- Job: the level floor of a robot's steel stand. It joins the runners below to the posts above.
- Datum: centre of the underside; x along the runners, z up.
- Below: three hollow runners, 575 mm long and 50 mm wide, centred at y = 0 and ±315 mm.
- Above: four hollow posts, 75 mm square with 4 mm wall, centred at x = ±120, y = ±120 mm. Their upper ends are closed by another piece.
- All these neighbours are mild steel.
- Load: when the arm brakes across a corner, one post presses or pulls with up to 10 kN.
- Indoor workshop. People handle it and clean round it.
- 300 a year.

The posts stand between the runners, so this piece has to bend. With 10 kN at 120 mm on a 315 mm span, the moment is 10,000 × 0.12 × 0.195 / 0.315 = 743 N m. If a strip 200 mm wide carries it, 15 mm plate sees about 99 MPa. 10 mm would see 223 MPa, almost the yield of S235.

S235 welds readily to its neighbours, and a flat plate can be cut by laser. I make it 575 mm long, flush with the runners, and 700 mm wide. That leaves a 10 mm ledge outside each outer runner for the fillet weld.

The posts would be sealed by welding, so a 16 mm hole under each lets hot air out. Corners are rounded to 4 mm and the outer edges broken by 0.5 mm, for hands and for paint. The rims of the four vents are broken by 0.5 mm too: left sharp, they could nick a finger, and paint would lie thin on them.

CAD program (build123d, mm):

```python
"""Deck. The origin is at the centre of its underside; z points up, to the posts."""

from build123d import *

DECK_X, DECK_Y, DECK_T, PLATE_EDGE = 575, 700, 15, 0.5  # cut edges are broken, outside with a grinder and at the vents with a countersink
POST_PITCH = 240
WAYS = {"+Z": (0, 0, 0), "-Z": (180, 0, 0), "+Y": (-90, 0, 0), "-Y": (90, 0, 0), "+X": (0, 90, 0), "-X": (0, -90, 0)}


def at(x=0, y=0, z=0, way="+Z", turn=0):
    """A place whose own z points the given way."""
    return Location((x, y, z), WAYS[way]) * Rot(0, 0, turn)


def corners(place, x, y):
    return [place * Pos(i * x / 2, j * y / 2) for i in (-1, 1) for j in (-1, 1)]


def outline(plane, points, radius=0):
    """A closed outline on a plane; a third number gives a corner its own radius."""
    with BuildSketch(plane) as shape:
        area = sum(a[0] * b[1] - a[1] * b[0] for a, b in zip(points, [*points[1:], points[0]]))
        Polygon(*[p[:2] for p in (points if area > 0 else points[::-1])], align=None)
        for p in points:
            if r := (p[2] if len(p) > 2 else radius):
                fillet(shape.vertices().sort_by_distance((*p[:2], 0))[0], r)
    return shape.sketch


def panel(place, w, h, radius):
    return outline(Plane(place), [(-w / 2, -h / 2), (w / 2, -h / 2), (w / 2, h / 2), (-w / 2, h / 2)], radius)


with BuildPart() as deck:
    extrude(panel(at(), DECK_X, DECK_Y, 4), DECK_T)
    with Locations(corners(at(), POST_PITCH, POST_PITCH)):
        Hole(8)  # vents of the posts
    chamfer(deck.edges().filter_by(Plane.XY), PLATE_EDGE)  # after the vents, so that their rims are broken too

result = deck.part
```
